A panelboard's neutral is split into two bars, one in each side gutter. A cross bar joins them at the far end. The feeder's neutral lands on the near end of either bar, depending on where the feeder enters.

- Datum: the near insulator's M8 bolt, y = 0. The second insulator is at y = 685.8. Both are 40 mm wide and carry the bar from below.
- Feeder lug, on top: M10 bolt at y = -31.75, and a 4 mm anti-turn pin at y = -20.75 that stands out 3.5 mm.
- Cross bar, 40 mm wide, underneath: M8 bolt at y = 736.6.
- 21 branch neutrals per bar, up to 6 mm thick, at the breakers' 25.4 mm pitch. Wires enter from the side and are tightened from the front, with up to 100 N on the hexagon key.
- 400 A continuous, still air, 25 °C room.
- 4,000 a year, interchangeable left and right.

The bar on the feeder's side carries the whole 400 A, so the section is set by what its wire terminals leave. Each is a 7 mm cross bore with an M6 screw from above. In a 30 × 16 mm bar about 236 mm² remain there, or 1.7 A/mm². That neck is short, between full sections at 0.8 A/mm², but it should be watched in the heat run.

Aluminium gives this section at low weight and cost. The bar is sawn from extruded stock, drilled, tapped, and tin plated against oxide in the joints.

The 21 terminals lie between the two insulators, from y = 38.1 to 546.1. A 100 N push at mid-span bends the undrilled section by about 1 mm, so no third insulator is needed.

Every vertical hole is on the centre line. One part therefore serves both gutters, and either copy can take the feeder's lug. A 4.2 mm hole beside the lug's bolt takes its pin. The bar is 808 mm long, and its far end is flush with the cross bar's edge.

The part in CadQuery (millimetres):

```python
"""Neutral bar. Its near end takes the feeder's lug, on whichever side the feeder enters.

Here the near insulator's bolt, the brief's datum, is at y = -241.3; z = 0 is the bar's underside.
"""

import cadquery as cq

CLEAR_M8 = 9
CLEAR_M10 = 11
PLAY = 0.2  # of pins and plates that move on cut or moulded faces
BAR_EDGE = 1
PITCH = 25.4
ROWS = 21
NEUTRAL_W = 30
NEUTRAL_H = 16
NEUTRAL_END = 20
NEUTRAL_LUG_ROW, NEUTRAL_FOOT_ROWS, NEUTRAL_FIRST_ROW, NEUTRAL_TIE_ROW = -10.75, (-9.5, 17.5), -8, 19.5
NEUTRAL_BORE, NEUTRAL_BORE_Z = 7, 7
LUG_PIN_X = 11
LUG_PIN_D = 4
NEUTRAL_BOLTS = [row * PITCH for row in (*NEUTRAL_FOOT_ROWS, NEUTRAL_TIE_ROW)]
NEUTRAL_WAYS = [(NEUTRAL_FIRST_ROW + k) * PITCH for k in range(ROWS)]
NEUTRAL_LUG_Y = NEUTRAL_LUG_ROW * PITCH


def discs(plane, d, places):
    return plane.pushPoints(places).circle(d / 2)


start, end = NEUTRAL_LUG_Y - NEUTRAL_END, NEUTRAL_BOLTS[-1] + NEUTRAL_END
bar = (
    cq.Workplane("XY", origin=(0, start, 0))
    .box(NEUTRAL_W, end - start, NEUTRAL_H, centered=(True, False, False))
    .edges("|Y")
    .fillet(BAR_EDGE)
)
bar = bar.cut(
    discs(cq.Workplane("YZ"), NEUTRAL_BORE, [(y, NEUTRAL_BORE_Z) for y in NEUTRAL_WAYS]).extrude(NEUTRAL_W, both=True)
)
bar = bar.cut(
    discs(cq.Workplane("XY").workplane(offset=NEUTRAL_BORE_Z), 6, [(0, y) for y in NEUTRAL_WAYS]).extrude(NEUTRAL_H)
)  # M6
for d, ys in ((CLEAR_M8, NEUTRAL_BOLTS), (CLEAR_M10, [NEUTRAL_LUG_Y]), (LUG_PIN_D + PLAY, [NEUTRAL_LUG_Y + LUG_PIN_X])):
    bar = bar.cut(discs(cq.Workplane("XY"), d, [(0, y) for y in ys]).extrude(NEUTRAL_H))

result = bar
```
